Carries the bell and propeller of a drone motor in two ball bearings. Datum: the shaft's lower end, z up.

- Bearings: bore 12, at z = 0 to 6 and 23.5 to 29.5. The upper inner ring must slide under a spring.
- Spring and shim, bore 12.2, fill z = 29.5 to 30.5.
- Aluminium hub of the bell: bore 12 H7 from z = 30.5 to 40, then a recess 14.7 across up to the propeller's face at z = 42. The shaft enters from above and has to hold the hub square up to 70 °C.
- Propeller: 10 mm pilot bore, at least 4 mm deep from z = 42.
- Lower end: M5 × 12 screw through a 4 mm washer that holds the lower inner ring.
- Loads: 150 N pulling up from the hub, 5 N m of tilting, no drive torque. Up to 5,280 rpm.
- Outdoors, in rain and chemical mist.
- 1,500 pieces a year.

Two fits on one 12 mm diameter decide this shaft: loose in the upper bearing, tight in the hub. It is turned from stainless 420, hardened, then ground on both.

The journal is 11.99, so the upper ring slides. The hub seat is 12.045 and 7.6 long. At 70 °C the aluminium grows 12 × 13e-6 × 50 = 0.008 more than the steel, so about 0.037 of the nominal grip remains. A ground cone 0.4 long leads up to the seat, so that it widens the hub's bore and doesn't shave it. A relief of 11.5 under the head gives the wheel room to run out.

The head, 14.5 across and 1.7 thick, takes the thrust and lies 0.3 below the propeller's face. Above it stands the 10 mm pilot, 4 over that face. Tilting bends the shaft at the upper bearing with 5 N m, about 30 MPa. The M5 thread is 12 deep, for 8 mm of screw.

The part in OpenSCAD (millimetres):

```openscad
// Shaft. A ground cone leads from the journal up to the seat, so that it widens the cap's bore and doesn't shave it.

$fn = 96;
eps = 0.01;

LEAD_IN = 0.4;
BREAK = 0.3;
THREAD_D = 5;
PITCH = 0.8;
POD_H = 31;
RIM_GAP = 0.2;
MOUNT_H = 20;
RED_H = 7.5;
COLUMN_TOP = 29.5;
SHAFT_D = 12;
ROTOR_GAP = 0.5;
RING_H = 20;
CAP_H = 10.5;
PROP_BOSS_H = 3.5;
PROP_PILOT_D = 10;
PROP_PILOT_H = 4;
HEAD_D = 14.5;
HEAD_H = 2;
SHAFT_THREAD = 12;
RELIEF_W = 1.5;
RELIEF_D = 11.5;
SHAFT_PRESS = 0.045;  // about u6 in H7: the seat alone keeps the bell square, also when the aluminium is hot
JOURNAL_D = SHAFT_D - 0.01;  // g6: the upper inner ring slides under its spring
WAVE_FITTED = 0.5;
SHIM_T = 0.5;  // picked in steps of 0.1, to give the wave washer its fitted height
TUBE_Z = POD_H + RIM_GAP + MOUNT_H / 2;
BASE_Z = TUBE_Z + MOUNT_H / 2;
STACK_FOOT = RED_H + ROTOR_GAP;
RING_Z = BASE_Z + STACK_FOOT;
CAP_Z = RING_Z + RING_H;
SHIM_Z = BASE_Z + COLUMN_TOP + WAVE_FITTED;
HUB_FACE = SHIM_Z + SHIM_T - CAP_Z;
PROP_FACE = CAP_H + PROP_BOSS_H;
JOURNAL_L = CAP_Z + HUB_FACE - BASE_Z;
HEAD_TOP = CAP_Z + PROP_FACE - BASE_Z;

// A blind hole runs on past its thread, to give the tap room.
function drilled_depth(thread) = thread + 1.6 * PITCH;

r = JOURNAL_D / 2;
seat_r = (SHAFT_D + SHAFT_PRESS) / 2;
neck_r = RELIEF_D / 2;
head_r = HEAD_D / 2;
pilot_r = PROP_PILOT_D / 2;
head = HEAD_TOP - HEAD_H;
rim = HEAD_TOP - BREAK;
tip = HEAD_TOP + PROP_PILOT_H;

module half_section() {
    polygon([
        [0, 0],
        [r - LEAD_IN, 0], [r, LEAD_IN],
        [r, JOURNAL_L], [seat_r, JOURNAL_L + LEAD_IN],
        [seat_r, head - RELIEF_W], [neck_r, head - RELIEF_W],
        [neck_r, head], [head_r, head],
        [head_r, rim - BREAK], [head_r - BREAK, rim],
        [pilot_r, rim],
        [pilot_r, tip - LEAD_IN], [pilot_r - LEAD_IN, tip],
        [0, tip]
    ]);
}

module shaft() {
    difference() {
        rotate_extrude() half_section();
        translate([0, 0, -eps])
            cylinder(d = THREAD_D, h = SHAFT_THREAD + eps);
        translate([0, 0, -eps])
            cylinder(d = THREAD_D - PITCH, h = drilled_depth(SHAFT_THREAD) + eps);
    }
}

shaft();
```
